A drive has to pass sideways through a robot's wrist, along its bend axis, with up to 11 N m at about 4,400 rpm. Take the wrist's centre as zero. On one side a keyed mitre gear with a 12 mm bore sits from 11.5 to 27.5 mm, and a 12 × 28 × 8 ball bearing outside it from 28 to 36. On the other side the shaft passes through a reducer's hollow input of 14 mm bore, from 20 to 56, then a second such bearing at 69.3 to 77.3 and a spur gear at 78.3 to 93.3. That gear has a female spline of module 0.5 and 21 teeth, and is fitted last, from outside, as is the second bearing. Room beyond it ends at about 100 mm. Grease all round; 800 a year.

The reducer's 14 mm bore sets the thickest part: 13.5 mm, which leaves 0.25 mm all round. That thicker middle also gives a shoulder at each end, one for the mitre gear and one for the far bearing. I turn it from 42CrMo4.

The mitre gear and its bearing press onto 12.01 mm while the far end can still be backed. The other bearing goes on later, when nothing backs the shaft, so its seat is 11.98 mm and retaining compound holds it. The spur gear slides onto a short spline. After 8 mm of hob run-out only 7 mm of teeth remain, but 11 N m loads their flanks with about 14 MPa. An M5 thread in the end takes a screw and washer that keep the gear on. The thread reaches into the 9.1 mm neck, the weakest section: 11,000 / 134 = 82 MPa.

The model, in build123d:

```python
"""Cross shaft."""

import math
from collections import namedtuple
from build123d import *

FOREARM_LENGTH = 1295
RUN_PLAY, BOND_PLAY = 0.05, 0.02        # off a shaft that runs; off one that is set in retaining compound
PRESS = 0.01
DOWEL_SLOT = 0.6                        # how much longer than wide a reducer's slot for its dowel is
SHIM = 0.5                              # DIN 988, chosen on the bench to set each bevel gear's contact and backlash
REAMED, UNDER_REAMER, DRILL_POINT = 0.2, 0.55, 0.3      # what a reamer takes off; how much deeper its hole is drilled; the point, of the diameter
PITCH = {4: 0.7, 5: 0.8, 6: 1, 8: 1.25, 10: 1.5, 12: 1.75, 16: 2, 20: 2.5}
TAP_DRILL = {4: 3.3, 5: 4.2, 6: 5, 8: 6.8, 10: 8.5, 12: 10.2, 16: 14, 20: 17.5}
KEY_SECTION = {4: (4, 2.5), 6: (6, 3.5), 8: (7, 4), 10: (8, 5)}                                                        # DIN 6885: height, depth in the shaft; hollow shafts take a smaller key
BALL_BEARING = {"6000": (10, 26, 8), "6001": (12, 28, 8), "6005": (25, 47, 12), "6702": (15, 21, 4), "6706": (30, 37, 4),
                "6801": (12, 21, 5), "6805": (25, 37, 7), "6813": (65, 85, 10), "6818": (90, 115, 13), "duplex": (20, 37, 18)}
Holes = namedtuple("Holes", "way spots d depth thread head sunk ream crossed slot", defaults=(0, 0, 0, False, False, None))
Key = namedtuple("Key", "shaft w length z")                         # on the +x side of a shaft along z
Spur = namedtuple("Spur", "module teeth z0 z1")
Bevel = namedtuple("Bevel", "teeth mate face")


def point(axis, level, u=0, v=0):
    """The point at a level along an axis; u and v are the other two coordinates, in their order."""
    return Vector({"x": (level, u, v), "y": (u, level, v), "z": (u, v, level)}[axis])


def toward(way):
    return point(way[1], 1 if way[0] == "+" else -1)


def polar(r, angle, at=(0, 0)):
    return at[0] + r * math.cos(math.radians(angle)), at[1] + r * math.sin(math.radians(angle))


def spaced(count, first=0):
    return [first + 360 * k / count for k in range(count)]


def holes(way, level, spots, d, depth, **more):
    return Holes(toward(way), [point(way[1], level, *spot) for spot in spots], d, depth, **more)


def threads(way, level, spots, d, length, depth=0, **more):
    return holes(way, level, spots, TAP_DRILL[d], depth or length + 2 * PITCH[d], thread=(d, length), **more)


def outline(axis, level, corners, r=0, inset=0):
    """A sketch across an axis. Corners are rounded to r, or to their own third number."""
    plane = {"x": Plane.YZ.offset(level), "y": Plane.XZ.offset(-level), "z": Plane.XY.offset(level)}[axis]
    with BuildSketch(plane) as sketch:
        Polygon(*[corner[:2] for corner in corners], align=None)
        if inset:
            offset(amount=-inset, kind=Kind.INTERSECTION)
        for corner in corners:
            radius = corner[2] if len(corner) > 2 else r
            if radius:
                fillet(sketch.vertices().sort_by_distance((*corner[:2], 0))[0], max(radius - inset, min(radius, 3)))
    return sketch.sketch


def round_ends(builder, axis, edges):
    for end, radius in zip((0, -1), edges):
        if radius:
            fillet(builder.faces().sort_by(Axis((0, 0, 0), point(axis, 1)))[end].edges(), radius)


def prism(axis, a, b, corners, r=0, edges=(0, 0), inset=0):
    """An outline extruded from a up to b, with the edges of its two ends rounded."""
    with BuildPart() as feature:
        extrude(outline(axis, a, corners, r, inset), amount=b - a, dir=point(axis, 1))
        round_ends(feature, axis, edges)
    return feature.part


def turned(profile, plane=Plane.XY):
    """A profile of (radius, height) revolved about a plane's normal."""
    with BuildPart() as feature:
        with BuildSketch(Plane(plane.origin, plane.x_dir, -plane.y_dir)):
            Polygon(*profile, align=None)
        revolve(axis=Axis(plane.origin, plane.z_dir))
    return feature.part


def cut(*bodies):
    add(list(bodies), mode=Mode.SUBTRACT)


def slot(plane, width, depth):
    with BuildPart() as feature:
        with BuildSketch(plane):
            SlotOverall(width + DOWEL_SLOT, width)
        extrude(amount=-depth)
    return feature.part


def drill(*groups):
    for group in groups:
        if group.slot:
            cut(*[slot(Plane(spot, group.slot, group.way), group.d, group.depth) for spot in group.spots])
            continue
        r = group.d / 2
        wall = [(r, -group.depth), (r, 0)]
        if group.thread:
            d, length = group.thread
            wall = [(r, -group.depth), (r, -length), (d / 2, -length), (d / 2, 0)]
        if group.ream:
            wall = [(r - REAMED / 2, -group.depth - UNDER_REAMER), (r - REAMED / 2, -group.depth), *wall]
        if group.head:
            wall += [(group.head / 2, 0), (group.head / 2, group.sunk)]
        profile = [(0, wall[0][1] - (group.ream or group.crossed) * DRILL_POINT * 2 * wall[0][0]), *wall, (0, group.sunk)]
        cut(*[turned(profile, Plane(spot, z_dir=group.way)) for spot in group.spots])


def key_shape(key, length, tight=0):
    """A key's outline, from its seat in the shaft outward."""
    with BuildPart() as feature:
        with BuildSketch(Plane((key.shaft / 2 - KEY_SECTION[key.w][1], 0, key.z), (0, 0, 1), (1, 0, 0))):
            SlotOverall(key.length, key.w - tight)
        extrude(amount=length)
    return feature.part


Motor = namedtuple("Motor", "side corners flange circle bolt pilot shaft shoulder tip stator brake encoder drum rated peak grams key")
SMALL = Motor(90, 108, 10, 90, 6, 70, 12, 16, 39, 96, 126, 160, 46, 4, 11, 4200, Key(12, 4, 16, 27.5))
Reducer = namedtuple("Reducer", "spigot steps bearings output back shaft key ratio rated grams over", defaults=(PRESS,))
J4_REDUCER = Reducer((64, 8), [(84, 64)], (54, 67, 6, 52, 14), (60, 70, 22.5), -4, (15, 22, -54, 50), Key(44, 6, 10, -48), 53, 400, (4200, 4400, 800, 430))
J4_SEAT = 180
J4_OUT = J4_SEAT + J4_REDUCER.output[1]
SPUR_BACKLASH = 0.04
BEVEL_MODULE = 2.5
BEVEL_ADDENDUM = 0.8 * BEVEL_MODULE
TRANSFER = Spur(2, 23, 5, 15)
MITRE = Bevel(14, 14, 7)
SPLINE_MODULE, SPLINE_PLAY, HOB_RUN_OUT = 0.5, 0.02, 8                  # involute splines, centred on their flanks
LARGE_SPLINE, SMALL_SPLINE = 44, 21                                     # teeth
WRIST_MOTOR_SEAT = 84
WRIST_FACE = -170
FOREARM_END = FOREARM_LENGTH + WRIST_FACE
GEAR_BOX_FLOOR = 78
TRANSFER_Y = GEAR_BOX_FLOOR + 0.3                                                         # where the spur gear starts
CROSS_SHAFT_END = TRANSFER_Y + TRANSFER.z1 + 0.05
J6_WHEEL_X = WRIST_MOTOR_SEAT + SMALL.shoulder
TAIL_SPACER = 2
TAIL_PITCH = BALL_BEARING["6801"][2] + TAIL_SPACER
J6_TAIL_X = J6_WHEEL_X - SHIM - BALL_BEARING["6801"][2] - TAIL_PITCH
STEADY_X = FOREARM_END - 9
CROSS_SEAT = TRANSFER_Y - 1 - BALL_BEARING["6001"][2]


def broken(profile, *corners, size=0.5):
    """The profile with a chamfer at each corner that is listed by its number."""
    points = [Vector(p) for p in profile]
    result = []
    for k, p in enumerate(points):
        ends = [p + (points[n % len(points)] - p).normalized() * size for n in (k - 1, k + 1)] if k in corners else [p]
        result += [(end.X, end.Y) for end in ends]
    return result


SHAFT_BEARING_X = J4_OUT + 7
ADAPTER_FLOOR = J4_OUT + 24
Circlip = namedtuple("Circlip", "bore groove thick z")             # DIN 472; z: the flank that bears
SLEEVE_CLIP = Circlip(BALL_BEARING["6805"][1], 39, 1.5, SHAFT_BEARING_X + BALL_BEARING["6805"][2])
MITRE_BACK = 27.5
CAP_NOSE = -MITRE_BACK - SHIM
PRESSURE_ANGLE = math.radians(20)


def half_tooth(module, teeth, backlash, r):
    """Half the angle that an involute tooth fills at a radius."""
    base = module * teeth / 2 * math.cos(PRESSURE_ANGLE)
    slope = math.acos(min(base / r, 1))
    return math.degrees((math.pi * module / 2 - backlash) / (module * teeth) + math.tan(PRESSURE_ANGLE) - PRESSURE_ANGLE - math.tan(slope) + slope)


def tip_radius(spur):
    return spur.module * (spur.teeth / 2 + 1)


def spur_gaps(spur, backlash=SPUR_BACKLASH):
    """The room between the teeth; a tooth stands on +x."""
    pitch = spur.module * spur.teeth / 2
    root, tip = pitch - 1.25 * spur.module, tip_radius(spur) + 0.1 * spur.module
    foot = max(root + 0.35 * spur.module, pitch * math.cos(PRESSURE_ANGLE))
    half = lambda r: 180 / spur.teeth - half_tooth(spur.module, spur.teeth, backlash, r)
    flank = [(r, half(r)) for r in (foot, (foot + tip) / 2, tip)]
    low = (root, half(root) - math.degrees((0.25 if spur.teeth < 35 else 0.15 if spur.teeth < 50 else 0.1) * spur.module / root))
    with BuildSketch(Plane.XY.offset(spur.z0 - 0.5)) as gaps:
        with BuildSketch(mode=Mode.PRIVATE) as gap:
            with BuildLine():
                for side in (-1, 1):
                    ThreePointArc(*[polar(r, side * a) for r, a in flank])
                    knee = [polar(root + 0.35 * spur.module, side * flank[0][1])] if foot > root + 0.45 * spur.module else []
                    Polyline(polar(foot, side * flank[0][1]), *knee, polar(low[0], side * low[1]))
                    Line(polar(tip, side * flank[2][1]), (tip + 1, 0))
                Line(polar(root, -low[1]), polar(root, low[1]))
            make_face()
        with PolarLocations(0, spur.teeth, 180 / spur.teeth):
            add(gap.sketch)
    return gaps.sketch


def spline(teeth, z0, z1):
    return Spur(SPLINE_MODULE, teeth, z0, z1)


def spline_sizes(teeth):
    """Diameters: the shaft's tips, the neck that the hob runs out in, and the hub's bore."""
    return SPLINE_MODULE * (teeth + 2), SPLINE_MODULE * (teeth - 2.5) - 0.15, SPLINE_MODULE * (teeth - 2) + 0.02


def spline_outline(teeth):
    """The section of the broach that cuts a hub."""
    flank = [(r, half_tooth(SPLINE_MODULE, teeth, 0, r)) for r in (SPLINE_MODULE * (teeth / 2 + height) for height in (-1.1, -0.3, 0.4, 1.2))]
    return [polar(r, angle + side * half) for angle in spaced(teeth) for side in (-1, 1) for r, half in flank[::-side]]


def cut_spline(teeth, hub=False):
    if hub:
        cut(prism("z", teeth.z0, teeth.z1, spline_outline(teeth.teeth)))
    else:
        with BuildPart(mode=Mode.PRIVATE) as gaps:
            extrude(spur_gaps(teeth, SPLINE_PLAY), amount=teeth.z1 - teeth.z0 + 1)
        cut(gaps.part)


def cone_point(bevel, height, toe=False):
    """(radius, z) at a height over the pitch cone, at the heel or the toe. The apex is the origin, and the gear lies below it."""
    cone = math.atan2(bevel.teeth, bevel.mate)
    length = BEVEL_MODULE * math.hypot(bevel.teeth, bevel.mate) / 2
    share = 1 - toe * bevel.face / length
    return share * (length * math.sin(cone) + height * math.cos(cone)), share * (height * math.sin(cone) - length * math.cos(cone))


SHAFT_D, SLEEVE_D, NEEDLE, NEEDLE_SEAL = 12, 25, (12, 16, 10), 3
JOURNAL = 11.995
NEEDLE_BORE = 15.985
SMALL_TIPS, SMALL_NECK, SMALL_HUB = spline_sizes(SMALL_SPLINE)
J5_ENGAGED, J6_ENGAGED = 20, 14                             # unequal, so that the wrist's two splines are found one after the other
PINION_TAIL = -200
J5_TAIL_SPLINE = spline(LARGE_SPLINE, PINION_TAIL, PINION_TAIL + J5_ENGAGED)
SMALL_KEY = Key(SHAFT_D, 4, 8, 0)
MITRE_TOE = cone_point(MITRE, BEVEL_ADDENDUM, True)
Shaft = namedtuple("Shaft", "z0 steps splines keys bore ends holes lead track", defaults=((), 0, (), (), 0, ()))
SLEEVE_TRACK = (SLEEVE_CLIP.z, ADAPTER_FLOOR + 4)
SLEEVE_LEAD = 6                                             # length of the J5 input shaft's cone, at 20 degrees
J5_WHEEL_X, J5_STUB_END, J6_STUB_END, J6_STUB_TAIL = 113.1, 365, 398, -240
TUBE_MOUTH, TUBE_END_PLAY = HOB_RUN_OUT - 1, 0.3            # a plain mouth leads each stub in before the teeth meet
J5_TUBE = (J5_STUB_END - J5_ENGAGED - TUBE_MOUTH, FOREARM_LENGTH + J5_TAIL_SPLINE.z1 + TUBE_MOUTH)
J6_TUBE = (J6_STUB_END - J6_ENGAGED - TUBE_MOUTH, FOREARM_LENGTH + J6_STUB_TAIL + J6_ENGAGED + TUBE_MOUTH)
J6_STEADIES = (710, 1040)                                   # bearings that slide into the J5 tube's honed bore: both tubes whirl far above their 4,400 rpm
MITRE_KEY, SEAT_D = SMALL_KEY._replace(z=-21), SHAFT_D + PRESS


def splined_end(teeth, end, length):
    """The last two steps of a shaft that ends in a spline."""
    tips, neck, _ = spline_sizes(teeth)
    return [(neck, end - length), (tips, end)]


def drive_tube(span, steps, teeth, engaged):
    tips, _, hub = spline_sizes(teeth)
    depth = TUBE_MOUTH + engaged + TUBE_END_PLAY
    return Shaft(span[0], steps, [spline(teeth, span[0], span[0] + depth), spline(teeth, span[1] - depth, span[1])], bore=hub, ends=[(tips + 0.3, TUBE_MOUTH)] * 2)


CROSS_ENGAGED = CROSS_SHAFT_END - TRANSFER_Y - HOB_RUN_OUT
SHAFTS = {
    "J5 input shaft": Shaft(J5_WHEEL_X, [(SLEEVE_D + PRESS, J5_WHEEL_X + 11), (SLEEVE_D - BOND_PLAY, J5_STUB_END - J5_ENGAGED - HOB_RUN_OUT), *splined_end(LARGE_SPLINE, J5_STUB_END, J5_ENGAGED)],
                            [spline(LARGE_SPLINE, J5_STUB_END - J5_ENGAGED, J5_STUB_END)], [Key(SLEEVE_D, 4, 8, J5_WHEEL_X + 5)], 15, [(NEEDLE_BORE, NEEDLE[2]), (NEEDLE_BORE, NEEDLE[2] + NEEDLE_SEAL)],
                            lead=SLEEVE_LEAD, track=SLEEVE_TRACK),
    "J6 input shaft": Shaft(J6_TAIL_X, [(SEAT_D, J6_WHEEL_X + 11), (JOURNAL, J6_STUB_END - J6_ENGAGED - HOB_RUN_OUT), *splined_end(SMALL_SPLINE, J6_STUB_END, J6_ENGAGED)],
                            [spline(SMALL_SPLINE, J6_STUB_END - J6_ENGAGED, J6_STUB_END)], [SMALL_KEY._replace(z=J6_WHEEL_X + 5)]),
    "J6 wrist shaft": Shaft(J6_STUB_TAIL, [(SMALL_TIPS, J6_STUB_TAIL + J6_ENGAGED), (SMALL_NECK, J6_STUB_TAIL + J6_ENGAGED + HOB_RUN_OUT), (JOURNAL, -MITRE_BACK), (SEAT_D, MITRE_TOE[1])],
                            [spline(SMALL_SPLINE, J6_STUB_TAIL, J6_STUB_TAIL + J6_ENGAGED)], [MITRE_KEY]),
    "Cross shaft": Shaft(CAP_NOSE - 9, [(SEAT_D, MITRE_TOE[1]), (13.5, CROSS_SEAT), (SHAFT_D - BOND_PLAY, TRANSFER_Y), *splined_end(SMALL_SPLINE, CROSS_SHAFT_END, CROSS_ENGAGED)],
                         [spline(SMALL_SPLINE, CROSS_SHAFT_END - CROSS_ENGAGED, CROSS_SHAFT_END)], [MITRE_KEY], holes=[threads("+z", CROSS_SHAFT_END, [(0, 0)], 5, 10.2)]),
    "J5 drive tube": drive_tube(J5_TUBE, [(30, STEADY_X - 4), (30 - RUN_PLAY, J5_TUBE[1])], LARGE_SPLINE, J5_ENGAGED),
    "J6 drive tube": drive_tube(J6_TUBE, [(15 - RUN_PLAY, J6_STEADIES[0] - 1), (15 + PRESS, J6_STEADIES[1] + 5), (15 - RUN_PLAY, J6_TUBE[1])], SMALL_SPLINE, J6_ENGAGED),
}


def shaft_steps(shaft):
    """Each length of a shaft: (diameter, from, to)."""
    return [(d, z0, z1) for (d, z1), z0 in zip(shaft.steps, [shaft.z0, *[end for _, end in shaft.steps]])]


def lead_cone(shaft):
    """(radius, z) of the cone's two ends: on the seat, and in the neck."""
    (seat, shoulder), (neck, _) = shaft.steps[-3:-1]
    return [(seat / 2, shoulder - shaft.lead), (neck / 2, shoulder)]


def shaft_profile(shaft):
    outside, z1 = [(d / 2, z) for d, *span in shaft_steps(shaft) for z in span], shaft.steps[-1][1]
    if shaft.lead:
        outside[-5:-3] = lead_cone(shaft)
    last = len(outside) - 1
    if not shaft.ends:
        return broken([*outside, (0, z1), (0, shaft.z0)], 0, last, size=0.8)
    (d0, deep0), (d1, deep1), r = *shaft.ends, shaft.bore / 2
    inside = [(d1 / 2, z1), (d1 / 2, z1 - deep1), (r, z1 - deep1), (r, shaft.z0 + deep0), (d0 / 2, shaft.z0 + deep0), (d0 / 2, shaft.z0)]
    return broken(outside + inside, 0, last, last + 1, last + 6, size=0.5)


shaft = SHAFTS["Cross shaft"]

with BuildPart() as piece:
    add(turned(shaft_profile(shaft)))
    drill(*shaft.holes)
    for key in shaft.keys:
        cut(key_shape(key, 5, PRESS))
    for teeth in shaft.splines:
        cut_spline(teeth, hub=not shaft.keys)

result = piece.part
```
